Please design a road wheel for a small rubber-tracked carrier. Wheels work in pairs, one each side of the track's guide horns. Take the axle's middle as datum.

- The track's running face is 62.5 mm from the axle's centre line.
- The wheel's inner face is 30 mm from the middle. The horns stand between the pair and reach to a 40.5 mm radius. Under them the wheel may extend to 10 mm from the middle.
- The nearest fixed part outside is at 72.2 mm.
- It presses onto a hub 53.1 mm in diameter that ends at 66 mm and holds a 47 mm bearing in its end. The hub has two opposite M6 threads at 23 mm, to hold the wheel against the horns' thrust. Pressing won't line it up exactly.

Worst load is 3,000 N on the rim, over a ridge. Mud, grit, water. 2,400 a year.

At 2,400 a year a mould pays, and PA6-GF30 is stiff and doesn't rust. Moulding wants even walls, so the wheel is a 3 mm shell: a rim 125 mm across and 40 wide, a dished web on the outside, and a boss.

Eighteen ribs on the horn side carry the rim's 3,000 N to the boss. They taper from 2.2 mm at the web to 1.5 at the free edge, for release. The rim is largest at mid-width and has 1 degree of draft each way.

The bore is 53 mm, a 0.1 press on the hub. A lip with a 41 mm opening stops on the hub's end and keeps the bearing in.

The boss runs 20 mm inward under the horns to reach the M6 threads. Its two slots are 6.6 mm wide and let the wheel sit 7 degrees out either way.

The mould fills through a diaphragm on the axis, so the rim has no knit line; the diaphragm is bored out afterwards.

The model, in CadQuery:

```python
"""Wheel."""

import math
import cadquery as cq

SIDES = (-1, 1)  # left, right
CLEAR = {3: 3.4, 5: 5.5, 6: 6.6, 8: 9, 10: 11, 12: 13, 16: 17}  # clearance holes
WHEEL_D, WHEEL_W, WHEEL_GAP = 125, 40, 60
WHEEL_WALL, WHEEL_RIB, WHEEL_RIBS = 3, 2.2, 18
WHEEL_BORE, WHEEL_LIP_D, WHEEL_DISH = 53, 41, 7
HUB_HALF = 66
WHEEL_BOSS, WHEEL_SCREW_IN = 20, 7  # two M6 screws through the boss keep each wheel on its hub against the horns
WHEEL_SLOT_D, WHEEL_SLOT_AT = 25, 36.5  # they stand in slots round the boss, so that the wheel may be pressed on 7 degrees out either way


def tan(degrees):
    return math.tan(math.radians(degrees))


WHEEL_SEAT = HUB_HALF - WHEEL_GAP / 2
DISH_IN, DISH_OUT = WHEEL_BORE / 2 + WHEEL_WALL + 4.5, WHEEL_D / 2 - WHEEL_WALL - 5
WHEEL_WEB = [(DISH_IN - 1, WHEEL_SEAT + WHEEL_WALL / 2), ((DISH_IN + DISH_OUT) / 2, WHEEL_W - WHEEL_DISH - WHEEL_WALL / 2), (DISH_OUT + 1, WHEEL_W - WHEEL_WALL / 2)]  # the dish's middle


def boss_radius(z):
    return WHEEL_BORE / 2 + WHEEL_WALL - 0.5 + (z + WHEEL_BOSS) * tan(1)


def wheel_body():
    """Dished outside, ribbed inside; z = 0 faces the track's horns, and the boss runs on under them."""
    r, w, bore, draft = WHEEL_D / 2, WHEEL_WALL, WHEEL_BORE / 2, tan(1)
    dish, face = (DISH_IN + DISH_OUT) / 2, WHEEL_SEAT + w
    outline = (
        cq.Workplane("XY")
        .polyline([
            (DISH_IN, face),
            (WHEEL_LIP_D / 2, face),
            (WHEEL_LIP_D / 2, WHEEL_SEAT),
            (bore, WHEEL_SEAT),
            (bore, 1 - WHEEL_BOSS),
            (bore + 1, -WHEEL_BOSS),
            *[(boss_radius(z), z) for z in (-WHEEL_BOSS, WHEEL_SEAT)],
            (DISH_IN - 2, WHEEL_SEAT),
        ])
        .threePointArc((dish, WHEEL_W - WHEEL_DISH - w), (DISH_OUT + 1.5, WHEEL_W - w))
        .lineTo(r - w - WHEEL_SEAT * draft, WHEEL_W - w)
        .lineTo(r - w, 0)
        .lineTo(r - WHEEL_W / 2 * draft, 0)
        .lineTo(r, WHEEL_W / 2)
        .lineTo(r - WHEEL_W / 2 * draft, WHEEL_W)
        .lineTo(DISH_OUT, WHEEL_W)
        .threePointArc((dish, WHEEL_W - WHEEL_DISH), (DISH_IN, face))
        .close()
    )
    section = cq.Sketch().face(outline.val())
    for corner, radius in (
        ((r, WHEEL_W, 0), 3),
        ((r, 0, 0), 1.5),
        ((bore + w, WHEEL_SEAT, 0), w / 4),
        ((r - w, WHEEL_W - w, 0), w / 4),
    ):
        section = section.reset().vertices(cq.selectors.NearestToPointSelector(corner)).fillet(radius)
    wheel = cq.Workplane("XZ").placeSketch(section.reset()).revolve(360, (0, 0, 0), (0, 1, 0))

    thin = WHEEL_RIB / 2 - WHEEL_W * tan(0.5)
    web = (
        cq.Workplane("XZ")
        .moveTo(*WHEEL_WEB[0])
        .threePointArc(*WHEEL_WEB[1:])
        .lineTo(r, WHEEL_W - w / 2)
        .lineTo(r, 0)
        .lineTo(bore + w / 2, 0)
        .lineTo(bore + w / 2, face - w / 2)
        .close()
        .extrude(WHEEL_RIB, both=True)
    )
    rib = (
        cq.Workplane("YZ")
        .workplane(offset=bore + w / 2)
        .polyline([(-thin, 2), (thin, 2), (WHEEL_RIB / 2, WHEEL_W), (-WHEEL_RIB / 2, WHEEL_W)])
        .close()
        .extrude(r - bore - w)
        .intersect(web)
    )
    ribs = (
        cq.Workplane("XY")
        .polarArray(0, 180 / WHEEL_RIBS, 360, WHEEL_RIBS)
        .eachpoint(lambda loc: rib.val().moved(loc))
    )
    return wheel.union(ribs)


slots = (
    cq.Workplane("XY", origin=(0, 0, -WHEEL_SCREW_IN))
    .pushPoints([(s * WHEEL_SLOT_AT, 0) for s in SIDES])
    .circle(WHEEL_SLOT_D / 2)
    .extrude(CLEAR[6] / 2, both=True)
)

result = wheel_body().cut(slots)
```
